Encloses a window robot's impeller and carries its motor. In mm on the fan's axis, z above the glass: the base is flat at z 35, 70 across, with a centring ring of 66.1, 1.2 high, and screws of 2.6 at (±24, ±31). The impeller, 60 across, turns at 24,000 rpm; its rim reaches z 47.2 and its hub z 48.4. The motor's foot, 30 across, sits at z 51.4, with a pilot 8 across and 1.6 deep and three M2.5 holes on a 19 circle, one at +x. Its turning bell is 28 across, up to z 72. It weighs 68 g, takes up to 48 W and needs cooling; leads leave toward +x. A circuit board lies at z 74. Air leaves toward ±y. Along x, at z 60, run 4 mm hoses at y -23.4 and -28.8 and flat looms, 3.4 and 4.5 wide, at y 23.2 and 28.6; none may touch the bell. 60,000 a year.

The motor runs warm and stands on the roof, so I mould the housing in glass-filled nylon. It is a cup 70 mm across with 1.8 mm walls. The roof's inside at z 49.6 clears the hub by 1.2 mm and the impeller's rim by 2.4 mm. Two outlets, 26 mm wide at the foot, open toward ±y up to z 47; they start at the cup's rim, so the core forms them without slides.

Three windows in the roof, just outside the motor's foot, let the impeller's back draw cooling air down past the motor. A round guard stands on the roof up to z 73.4, 0.6 mm under the board. It clears the bell by about 5 mm and has an 8.4 mm slot at +x for the leads.

Beside the guard stand two combs, whose slots hold the hoses and looms at their places. The flange's lugs are 1.8 mm thick under the four screws.

CAD program (FreeCAD, mm):

```python
"""Fan housing. Of glass-filled nylon, since it carries the warm motor."""

import math
import FreeCAD as App
import Part
from FreeCAD import Vector

DRAFT = 1.0
CLEAR_D = 2.9
RIB = 1.2
FAN_SCREWS = [(sx * 24.0, sy * 31.0) for sx in (1, -1) for sy in (1, -1)]
FAN_FLOOR = 35.0
FAN_TOP = 51.4
FAN_WALL = 1.8
FAN_R = 35.0
OUTLET_W, OUTLET_Z = 26.0, 47.0
FAN_MOTOR_PCD = 19.0
FAN_PILOT_D = 8.0
GUARD_R, GUARD_Z, GUARD_ROOT_R, COOLING_R, COOLING_ARC = 20.6, 73.4, 0.6, (15.2, 18.2), 76.0
COMB_Z, COMB_SLOTS = 60.0, {"supply": (23.2, 3.4), "battery": (28.6, 4.6), "feed": (-23.4, 3.9), "return": (-28.8, 3.9)}  # y and width
FAN_MOTOR_SCREWS = [(FAN_MOTOR_PCD / 2 * math.cos(k * math.tau / 3), FAN_MOTOR_PCD / 2 * math.sin(k * math.tau / 3)) for k in range(3)]
HOSE_D = 4.0


def slope(degrees):
    return math.tan(math.radians(degrees))


def cones(places, d, z0, z1, draft=DRAFT):
    """Bosses or holes of diameter d at z0 that narrow toward z1."""
    high, low = abs(z1 - z0), min(z0, z1)
    if not draft:
        return [Part.makeCylinder(d / 2, high, Vector(x, y, low)) for x, y in places]
    r0, r1 = d / 2, d / 2 - high * slope(draft)
    if z1 < z0:
        r0, r1 = r1, r0
    return [Part.makeCone(r0, r1, high, Vector(x, y, low)) for x, y in places]


def cone(d, z0, z1, draft=DRAFT):
    return cones([(0, 0)], d, z0, z1, draft)[0]


def rib(a, b, z0, z1, thick=RIB, draft=0.6):
    """A drafted rib from a to b that is rooted at z0."""
    along = (Vector(b[0], b[1], 0) - Vector(a[0], a[1], 0)).normalize()
    across, thin = Vector(-along.y, along.x, 0), abs(z1 - z0) * slope(draft)

    def ends(z, less):
        points = [Vector(p[0], p[1], z) + along * (e * less) + across * (s * (thick / 2 - less))
                  for p, e, s in ((a, 1, -1), (b, -1, -1), (b, -1, 1), (a, 1, 1))]
        return Part.makePolygon(points + [points[0]])

    return Part.makeLoft([ends(z0, 0), ends(z1, thin)], True, True)


def round_top(shape, z, radius):
    return shape.makeFillet(radius, [e for e in shape.Edges if e.BoundBox.ZMin > z - 0.01])


def slot(a, b, width, z, high):
    """A round-ended lug whose end centres are a and b."""
    a, b = Vector(a[0], a[1], z), Vector(b[0], b[1], z)
    u = (b - a).normalize() * (width / 2)
    n = Vector(-u.y, u.x, 0)
    wire = Part.Wire([
        Part.LineSegment(a - n, b - n).toShape(),
        Part.Arc(b - n, b + u, b + n).toShape(),
        Part.LineSegment(b + n, a + n).toShape(),
        Part.Arc(a + n, a - u, a - n).toShape(),
    ])
    return Part.Face(wire).extrude(Vector(0, 0, high))


def arcs(radii, z0, z1, degrees, middle, count):
    """So many arcs between those radii, evenly spaced; the first lies about the angle middle."""
    base, up = Vector(0, 0, z0), Vector(0, 0, 1)
    arc = Part.makeCylinder(radii[1], z1 - z0, base, up, degrees).cut(Part.makeCylinder(radii[0], z1 - z0, base, up))
    return [arc.rotated(Vector(0, 0, 0), up, middle - degrees / 2 + k * 360 / count) for k in range(count)]


def fan_outlets():
    return rib((0, -FAN_R - 6), (0, FAN_R + 6), FAN_FLOOR, OUTLET_Z, OUTLET_W, 3)


part = round_top(cone(2 * FAN_R, FAN_FLOOR, FAN_TOP, 1.5), FAN_TOP, 2.5)
part = part.fuse([slot((0.8 * x, 0.8 * y), (x, y), 6.6, FAN_FLOOR, FAN_WALL) for x, y in FAN_SCREWS]).removeSplitter()
room = cone(2 * (FAN_R - FAN_WALL), FAN_FLOOR, FAN_TOP - FAN_WALL, 1.5)
room = round_top(room, FAN_TOP - FAN_WALL, 0.8)
part = part.cut(room).cut(fan_outlets())

# The guard reaches up to the button board and keeps wires and tubes off the motor's bell; the motor's leads leave by its slot.
# The impeller's back draws cooling air down it, past the motor and through three windows in the roof.
guard = cone(2 * GUARD_R, FAN_TOP, GUARD_Z, 0.8)
guard = guard.cut(cone(2 * GUARD_R - 2.8, GUARD_Z, FAN_TOP, 0.8))
guard = guard.cut(rib((10, 0), (GUARD_R + 3, 0), GUARD_Z, FAN_TOP, 8.4))
part = part.fuse(guard).removeSplitter()
roots = [e for e in part.Edges
         if all(abs(v.Z - FAN_TOP) < 0.01 and math.hypot(v.X, v.Y) < GUARD_R + 0.1 for v in e.Vertexes)]
part = part.makeFillet(GUARD_ROOT_R, roots)
part = part.cut(arcs(COOLING_R, OUTLET_Z, FAN_TOP, COOLING_ARC, 60, 3))

# two combs, whose slots pinch the hoses and guide the looms
comb_slots = [rib((-2, y), (2, y), COMB_Z + 4, COMB_Z - HOSE_D / 2, width + 0.15, 1) for y, width in COMB_SLOTS.values()]
combs = [rib((0, s * (GUARD_R - 0.8)), (0, s * (FAN_R - 2.6)), FAN_TOP - 0.5, COMB_Z + 4, 1.8).cut(comb_slots) for s in (1, -1)]
part = part.fuse(combs).removeSplitter()

part = part.cut([
    cone(FAN_PILOT_D + 0.1, FAN_TOP, OUTLET_Z, 0),
    *cones(FAN_MOTOR_SCREWS, 2.8, FAN_TOP, OUTLET_Z, 0),
    *cones(FAN_SCREWS, CLEAR_D, FAN_FLOOR, FAN_FLOOR + FAN_WALL, 0),
])

result = part
Part.show(result)
```
